A crane trolley has two upright side plates with a square column between them. Two ties hold the plates apart; one of them also takes the pull of the rope that moves the trolley.

- The plates' inner faces are 420 mm apart. For each tie they have two 13.5 mm holes, one 15 mm above and one 15 mm below the tie's centre, 141 mm from the column's axis.
- The column's nearest face is 120 mm from that axis.
- A 15 mm rope plate is welded to one tie's outer face, which must lie 161 mm from the axis. Both ties should be alike.
- The rope pulls along the tie, 146 mm below its centre, with 10 kN in work and 17 kN at the relief valve.
- The ties go in after the column. Eight a year.

The column and the rope plate leave 41 mm. A solid bar 40 mm wide fills that and passes the column with 1 mm to spare. It is sawn to 420 mm from 40 × 60 mm S355 flat, so its squared ends set the plates' distance, and the rope plate welds straight to it.

Each end has two M12 threads, 26 mm deep and 30 mm apart. A screw through the plate needs no nut, and the pair stops the tie from turning.

The low rope bends the bar upright, so its 60 mm side stands up. At the relief valve the moment is 17 kN × 0.146 m = 2.5 kN m. Even if one section took all of it, 2.5 kN m over 24,000 mm³ is 103 MPa; the rope's 27.5 mm sideways offset and its straight pull add 36 MPa.

The part in build123d (millimetres):

```python
"""Trolley tie. The origin is its centre; z runs along the tie, and y points up."""

import math
from build123d import *

PLATE_X = 220
PLATE_T = 20
TIE_W = 40
TIE_H = 60
TIE_BOLT = 15
METRIC = {3: (0.5, 5.5, 2, 2.4, 1.8, 3.4), 4: (0.7, 7, 2.8, 3.2, 2.2, 4.5), 5: (0.8, 8, 3.5, 4.7, 2.7, 5.5), 6: (1, 10, 4, 5.2, 3.2, 6.6),
          8: (1.25, 13, 5.3, 6.8, 4, 9), 10: (1.5, 16, 6.4, 8.4, 5, 11), 12: (1.75, 18, 7.5, 10.8, 6, 13.5), 14: (1.5, 21, 8.8, 12.8, 7, 15.5),
          16: (2, 24, 10, 14.8, 8, 17.5), 18: (1, 27, 11.5, 15.8, 9, 20), 20: (2.5, 30, 12.5, 18, 10, 22), 24: (2, 36, 15, 21.5, 12, 26), 30: (1.5, 46, 18.7, 25.6, 15, 33)}
PITCH, FLATS, HEAD, NUT, THIN_NUT, CLEAR = ({d: row[i] for d, row in METRIC.items()} for i in range(6))
Z = Vector(0, 0, 1)
SIDES = (1, -1)


def corners(a, b, x=0, y=0):
    return [(x + i * a, y + k * b) for i in SIDES for k in SIDES]


def block(x0, x1, y0, y1, z0, z1, mode=Mode.ADD):
    with Locations(((x0 + x1) / 2, (y0 + y1) / 2, (z0 + z1) / 2)):
        Box(abs(x1 - x0), abs(y1 - y0), abs(z1 - z0), mode=mode)


def stub(d, start, way, length, mode=Mode.ADD):
    with Locations(Plane(start, z_dir=way)):
        Cylinder(d / 2, length, align=(Align.CENTER, Align.CENTER, Align.MIN), mode=mode)


def drill(d, start, way, depth):
    stub(d, start, way, depth, Mode.SUBTRACT)


def cone(d0, d1, start, way, length, mode=Mode.SUBTRACT):
    with Locations(Plane(start, z_dir=way)):
        Cone(d0 / 2, d1 / 2, length, align=(Align.CENTER, Align.CENTER, Align.MIN), mode=mode)


def blind(d, start, way, depth):
    """A drilled hole that ends in the drill's point."""
    drill(d, start, way, depth)
    cone(d, 0, Vector(start) + way * depth, way, d / 2 / math.tan(math.radians(59)))


def core_size(d):
    return round(d - PITCH[d] + 0.001, 1)


def tapped(d, start, way, depth):
    """A blind thread, with three pitches of core hole under it."""
    blind(core_size(d), start, way, depth + 3 * PITCH[d])
    drill(d, start, way, depth)


TIE_L = 2 * PLATE_X - PLATE_T

with BuildPart() as p:
    block(-TIE_W / 2, TIE_W / 2, -TIE_H / 2, TIE_H / 2, -TIE_L / 2, TIE_L / 2)
    for y, z in corners(TIE_BOLT, TIE_L / 2):
        tapped(12, (0, y, z), Z * -math.copysign(1, z), 26)

result = p.part
```
